A bench pump, built 3,000 a year, needs a housing that centres its motor, sheds 50 W and joins handle to base. From the shaft axis and the pump-end face: end shields with 79.99 mm spigots close it at 0 and 98 mm, each with three M5 screws at 46 mm radius, at 30°, 150° and 270°; a steel stator core, 80.09 mm across, enters from the far end and lies from 25 to 87 mm; the handle sits 47 mm above the axis on M4 screws at 7 and 67 mm, the base 56 mm below on M5 screws at 20 and 72 mm, 23 mm each side. Leads leave below in a 9 mm sleeve at 15 mm, 11.5 mm aside; housing and core warm by up to 70 °C, a fan blows along the outside, and a snatch lifts the front handle screw with 210 N.

Heat has to cross from the core to the air, so the frame is aluminium 6063-T6. Its shape mostly runs along the shaft, which suits an extrusion, sawn to length, bored, milled and painted. One section gives a 3.5 mm tube wall, 20 fins reaching 50 mm radius, two legs, and three lugs whose 4.2 mm holes only need tapping at both ends. Fin gaps are 6.5 mm deep and over 2.8 mm wide, so the die keeps sturdy tongues.

The bore is finished to 80 mm and grips the core with 0.09 mm. When both are 70 °C warmer, 80 × 11e-6 × 70 = 0.06 mm of that goes, so a threaded hole over the core's middle takes an M5 set screw. A land 0.6 mm high stops the core at 25 mm as it drops into the heated frame.

The pad under the handle gives its M4 screws 7 mm of metal, where the tube alone has 3.5 mm.

The model, in FreeCAD:

```python
"""Frame. The shaft runs along z, from the pump-end face at z = 0, and y points up."""

import math
import FreeCAD as App
import Part
from FreeCAD import Vector

G18 = 9.73
PITCH = {4: 0.7, 5: 0.8, 6: 1, G18: 0.907}
MOTOR_SCREWS = [(x, y) for x in (20, 72) for y in (-23, 23)]
LEADS_AT = (15, 11.5)
LEADS_HOLE = 9
SHAFT_HEIGHT = 56
FRAME_L, FRAME_BORE, FRAME_LEAD, TUBE_R, FIN_R, FIN_T = 98, 80, 0.5, 43.5, 50, 2.4
STOP_D, STOP_L, STOP_RAMP = 78.8, 2, 2  # land in the bore that the stator drops against
FIN_ANGLES = [*range(-36, 19, 9), *range(45, 64, 9)]
LUG_R = 46
LUG_START = 30
LUG_W = 10
LUG_THREAD = 11.5
PLINTH_FROM, PLINTH_TO, PLINTH_W, PLINTH_CUT, SOLE_W = 11, 81, 62, 14, 13
HANDLE_SEAT, HANDLE_X, HANDLE_SCREWS = 47, 37, 60
HANDLE_W = 25
CORE_X = 25
CORE_L = 62
CORE_MIDDLE = CORE_X + CORE_L / 2
LUG_ANGLES = [LUG_START + 120 * i for i in range(3)]
X, Y, Z = Vector(1, 0, 0), Vector(0, 1, 0), Vector(0, 0, 1)


def polar(r, angle):
    return r * math.cos(math.radians(angle)), r * math.sin(math.radians(angle))


def profile(points):
    """A closed face through the points; a third number rounds that corner."""
    corners = []
    for i, p in enumerate(points):
        corner = Vector(p[0], p[1], 0)
        if len(p) == 2:
            corners.append((corner, None, corner))
            continue
        before, after = points[i - 1], points[(i + 1) % len(points)]
        u = (Vector(before[0], before[1], 0) - corner).normalize()
        v = (Vector(after[0], after[1], 0) - corner).normalize()
        half = u.getAngle(v) / 2
        middle = (u + v).normalize() * (p[2] / math.sin(half) - p[2])
        reach = p[2] / math.tan(half)
        corners.append((corner + u * reach, corner + middle, corner + v * reach))
    edges = []
    for i, (start, middle, end) in enumerate(corners):
        if middle is not None:
            edges.append(Part.Arc(start, middle, end).toShape())
        edges.append(Part.LineSegment(end, corners[(i + 1) % len(corners)][0]).toShape())
    return Part.Face(Part.Wire(edges))


def fin(angle):
    """A cooling fin with a round tip, rooted in the tube."""
    root, tip, t = FIN_R - 10, FIN_R - FIN_T / 2, FIN_T / 2
    wire = Part.Wire([
        Part.LineSegment(Vector(root, -t, 0), Vector(tip, -t, 0)).toShape(),
        Part.Arc(Vector(tip, -t, 0), Vector(FIN_R, 0, 0), Vector(tip, t, 0)).toShape(),
        Part.LineSegment(Vector(tip, t, 0), Vector(root, t, 0)).toShape(),
        Part.LineSegment(Vector(root, t, 0), Vector(root, -t, 0)).toShape(),
    ])
    return Part.Face(wire).extrude(Z * FRAME_L).rotated(Vector(), Z, angle)


side, sole = PLINTH_W / 2, -SHAFT_HEIGHT
foot = profile([(side - 4, -28), (side - 4, sole + 7, 1), (side - SOLE_W, sole + 7, 1), (side - SOLE_W, sole, 1), (side, sole, 1), (side, -28)]).extrude(Z * FRAME_L)
ribs = [foot, foot.mirror(Vector(), X)]
for angle in FIN_ANGLES:
    ribs += [fin(angle), fin(180 - angle)]

lug_in, lug_out = LUG_R - 1 - 11 / 2, LUG_R - 1 + 11 / 2
lug = profile([(lug_in, -LUG_W / 2), (lug_out, -LUG_W / 2, 3), (lug_out, LUG_W / 2, 3), (lug_in, LUG_W / 2)]).extrude(Z * FRAME_L)
ribs += [lug.rotated(Vector(), Z, angle) for angle in LUG_ANGLES]

seat = profile([(-HANDLE_W / 2, HANDLE_SEAT - 8), (HANDLE_W / 2, HANDLE_SEAT - 8), (HANDLE_W / 2, HANDLE_SEAT, 1), (-HANDLE_W / 2, HANDLE_SEAT, 1)]).extrude(Z * FRAME_L)
ribs.append(seat)

part = Part.makeCylinder(TUBE_R, FRAME_L).multiFuse(ribs).removeSplitter()

# bore with its lead-in chamfers and the stator stop
STATOR_STOP = [(FRAME_BORE, CORE_X), (STOP_D, CORE_X), (STOP_D, CORE_X - STOP_L), (FRAME_BORE, CORE_X - STOP_L - STOP_RAMP)]
bore = [
    (0, FRAME_L),
    (FRAME_BORE + 2 * FRAME_LEAD, FRAME_L),
    (FRAME_BORE, FRAME_L - FRAME_LEAD),
    *STATOR_STOP,
    (FRAME_BORE, FRAME_LEAD),
    (FRAME_BORE + 2 * FRAME_LEAD, 0),
    (0, 0),
]
bore_wire = Part.makePolygon([Vector(d / 2, 0, z) for d, z in bore + bore[:1]])
part = part.cut(Part.Face(bore_wire).revolve(Vector(), Z, 360))

cuts = []
for start, end in ((0, PLINTH_FROM), (PLINTH_TO, FRAME_L)):  # the feet are cut back at both ends
    for s in (-1, 1):
        cuts.append(Part.makeBox(16, PLINTH_CUT, end - start, Vector(s * (PLINTH_W / 2 - 6) - 8, -SHAFT_HEIGHT, start)))
part = part.cut(cuts)

for angle in LUG_ANGLES:
    x, y = polar(LUG_R, angle)
    part = part.cut(Part.makeCylinder((5 - PITCH[5]) / 2, FRAME_L, Vector(x, y, 0)))
    part = part.cut(Part.makeCylinder(5 / 2, LUG_THREAD, Vector(x, y, 0)))
    part = part.cut(Part.makeCylinder(5 / 2, LUG_THREAD, Vector(x, y, FRAME_L), -Z))

holes = [Part.makeCylinder(5 / 2, 8, Vector(y, -SHAFT_HEIGHT, x), Y) for x, y in MOTOR_SCREWS]
holes.append(Part.makeCylinder(LEADS_HOLE / 2, 25, Vector(LEADS_AT[1], -SHAFT_HEIGHT, LEADS_AT[0]), Y))
for s in (-1, 1):
    holes.append(Part.makeCylinder(4 / 2, 10, Vector(0, HANDLE_SEAT, HANDLE_X + s * HANDLE_SCREWS / 2), -Y))
# set screw that holds the stator when the frame is hot
holes.append(Part.makeCylinder(5 / 2, 10, Vector(0, HANDLE_SEAT, CORE_MIDDLE), -Y))
part = part.cut(holes)

result = part.removeSplitter()
Part.show(result)
```
